In a powered ankle brace, this part carries torque from the drive's output shaft to a steel stirrup under the shoe, and meets the end stops.

Datum: ankle axis, x forward, y up, seen from outside.

- Shaft: a square 13.03 mm across flats and 2.8 mm long, with an 18 mm washer on its end.
- Stirrup: a flat face in the washer's plane, with M4 threads at (−21, −44) and (17, −31), and fixed 4 mm dowels at (−14, −50) and (9, −29).
- Stops: two gearcase lugs on a 17 mm radius, at 90° and 270°. Each is 5 mm wide with round ends, whose centres lie 12° apart. They must stop after −20° and +25°, both at once.
- Room: above y = −3, stay within 23 mm of the axis.
- Load: 10 N m driving, 42 N m on the stops.
- 100 a year, used indoors.

The 42 N m on the stops sizes this arm, not the 10 N m of the drive. The lugs press with 42/0.034 = 1,240 N each, and the dowels, 31.1 mm apart, take 1,350 N each. On a 4 mm dowel in 3 mm of plate that is 113 MPa, easy for 42CrMo4.

The plate is 3 mm thick, so it stands 0.2 mm past the shaft's end and the washer clamps it. The outline is laser-cut. The 13 mm square is broached, for a press fit of 0.03 mm without play.

Two curved slots, 5.4 mm wide, end where the lugs must stop. They are milled from the same axis as the square, since an error there would leave one lug with the whole load. The head's radius of 22 mm leaves 2.3 mm outside the upper slot and 1 mm to the room's limit. The front flank widens below the axis, and comes within 0.3 mm of that limit at y = −3.

Dowel holes of 4.03 mm let the arm slide off. That is only about 0.02 mm of play, so before the dowels go in, each hole is reamed through arm and stirrup screwed together, and then eased to 4.03 mm in the arm. The screw holes are 4.2 mm, so the screws only clamp.

The part in build123d (millimetres):

```python
"""Output arm."""

import math
from build123d import *

TOES_UP, TOES_DOWN = 20, 25  # travel
ARM_T, ARM_HEAD_R = 3, 22
ARM_OUTLINE = [(-ARM_HEAD_R, 0), (-ARM_HEAD_R, -22), (-35, -47), (-19, -62), (4, -43), (28, -37), (ARM_HEAD_R, 0)]
ARM_SCREWS = [(-21, -44), (17, -31)]
ARM_DOWELS = [(-14, -50), (9, -29)]  # they carry the torque, 1350 N each at the stop, and the screws only clamp
STOP_R = 17
STOP_ANGLES = (90, 270)
STOP_W = 5
STOP_ARC = 12
STOP_SLOT_W = 5.4
SQUARE = 13
DOWEL_SLIP = 4.03


def stop_arc(start, end, width, radius=STOP_R):
    with BuildSketch() as sketch:
        SlotArc(Edge.make_circle(radius, start_angle=start, end_angle=end), width)
    return sketch.sketch


def stop_slot_ends():
    """From and to, in degrees, for each of the gearcase's lugs."""
    reach = STOP_ARC / 2 - math.degrees((STOP_SLOT_W - STOP_W) / 2 / STOP_R)
    return [(lug - TOES_UP - reach, lug + TOES_DOWN + reach) for lug in STOP_ANGLES]


with BuildPart() as arm:
    with BuildSketch() as profile:
        Polygon(*ARM_OUTLINE, align=None)
        fillet(profile.vertices().filter_by(lambda v: v.Y < 0), 6)
        Circle(ARM_HEAD_R)
        with Locations(*ARM_SCREWS):
            Circle(2.1, mode=Mode.SUBTRACT)
        with Locations(*ARM_DOWELS):
            Circle(DOWEL_SLIP / 2, mode=Mode.SUBTRACT)
        Rectangle(SQUARE, SQUARE, mode=Mode.SUBTRACT)
        for ends in stop_slot_ends():  # the gearcase's lugs meet these slots' ends
            add(stop_arc(*ends, STOP_SLOT_W), mode=Mode.SUBTRACT)
    extrude(amount=ARM_T)

result = arm.part
```
